A small tracked carrier has a gear case bolted to the inside of each hull wall, which is 1.9 mm steel. The wall alone is too soft there, and this part backs it up.

Datum: the drive shaft's axis, with x toward the motor's axis, 89.25 mm away.
- The gear case's back is two arcs, radius 95 mm about the shaft and 69 mm about the motor, joined by tangents. It needs flat support round every screw.
- A bearing carrier passes through at the shaft. Its O-ring is 72.5 mm outside and must not touch a cut edge.
- Four M8 screws at 46 mm radius, at 45 degrees and every 90 from there.
- Six M6 screws: 89 mm from the shaft at ±75 and ±145 degrees; 63 mm from the motor's axis at ±60 degrees.
- Loads: 180 Nm of drive torque, 1.5 kN across the shaft, and a 12 kg motor whose centre hangs 170 mm inside the wall.
- It is fixed to the wall for good, in a damp hull.
- The wall is then set against the hull's front and bottom plates, with this part already on it. They come within 98.1 mm of the shaft's axis and 73.5 mm of the motor's.
- 600 a year.

The wall needs stiffness over the whole footprint of the case, so I make a flat plate of that shape and weld it to the wall's inside. It is laser-cut from 3.04 mm S235, which welds readily. Even if the two sheets only lay on each other, they would be five times as stiff as the wall alone: (1.9³ + 3.04³) / 1.9³.

The outline is 2 mm larger than the case all round, radius 97 and 71 mm, so the case never overhangs the edge. That leaves as little as 1.1 mm to the hull's front plate, too little for a weld bead, so the edge is stitched to the wall only where it has 4 mm or more of room. The shaft hole is 73 mm, which lets the 72.5 mm O-ring pass untouched. That is only 0.25 mm all round, so a close plug through this hole and the wall's own 73 mm hole centres the plate while it is welded. A close pin through one of the M6 holes at the motor's end, in plate and wall, keeps it from turning, so that the screw holes line up too. The screw holes are plain clearance, 9 mm for M8 and 6.6 mm for M6, because the threads are further in. A 60 mm hole on the motor's axis, where no screw clamps, saves 67 g. The plate is painted after welding, with the seating face masked so that the case beds on metal. Paint doesn't reach between plate and wall, so both faces get weld-through primer before they meet. The bare seating face would rust in the damp and eat into the aluminium case, so it gets a thin film of jointing compound, out to the paint, just before the case is bolted on.

CAD program (CadQuery, mm):

```python
"""Doubler."""

from math import acos, cos, radians, sin
import cadquery as cq

STOUT = 3.04
CLEAR = {3: 3.4, 4: 4.5, 5: 5.5, 6: 6.6, 8: 9, 10: 11, 14: 14.5, 16: 17}
MODULE = 1.5
PINION_TEETH = 12
GEAR_TEETH = 107
CENTRES = MODULE * (PINION_TEETH + GEAR_TEETH) / 2
CASE_R = (95, 69)
CASE_WALL = 12
BIG_END, SMALL_END = (r - CASE_WALL / 2 for r in CASE_R)  # the screws stand in the middle of the gear case's own 12 mm wall
CASE_BOLTS = [(x + r * cos(radians(a)), r * sin(radians(a))) for x, r, angles in ((0, BIG_END, (75, 145, -145, -75)), (CENTRES, SMALL_END, (60, -60))) for a in angles]
CARRIER = 72
CARRIER_BOLT_R = 46
CARRIER_HOLE = CARRIER + 1  # in hull side and doubler: the O-ring passes their cut edges untouched
CARRIER_BOLTS = [(CARRIER_BOLT_R * cos(radians(a)), CARRIER_BOLT_R * sin(radians(a))) for a in range(45, 360, 90)]


def pear(r0, r1, length):
    """Two circles on the x axis and the tangents between them."""
    a = acos((r0 - r1) / length)
    p, q = (r0 * cos(a), r0 * sin(a)), (length + r1 * cos(a), r1 * sin(a))
    return (
        cq.Workplane("XY")
        .moveTo(*p)
        .threePointArc((-r0, 0), (p[0], -p[1]))
        .lineTo(q[0], -q[1])
        .threePointArc((length + r1, 0), q)
        .close()
    )


result = (
    pear(CASE_R[0] + 2, CASE_R[1] + 2, CENTRES)
    .extrude(STOUT)
    .faces(">Z")
    .workplane(origin=(0, 0, 0))
    .pushPoints([(0, 0)])
    .hole(CARRIER_HOLE)
    .pushPoints([(CENTRES, 0)])
    .hole(60)
    .pushPoints(CARRIER_BOLTS)
    .hole(CLEAR[8])
    .pushPoints(CASE_BOLTS)
    .hole(CLEAR[6])
)
```
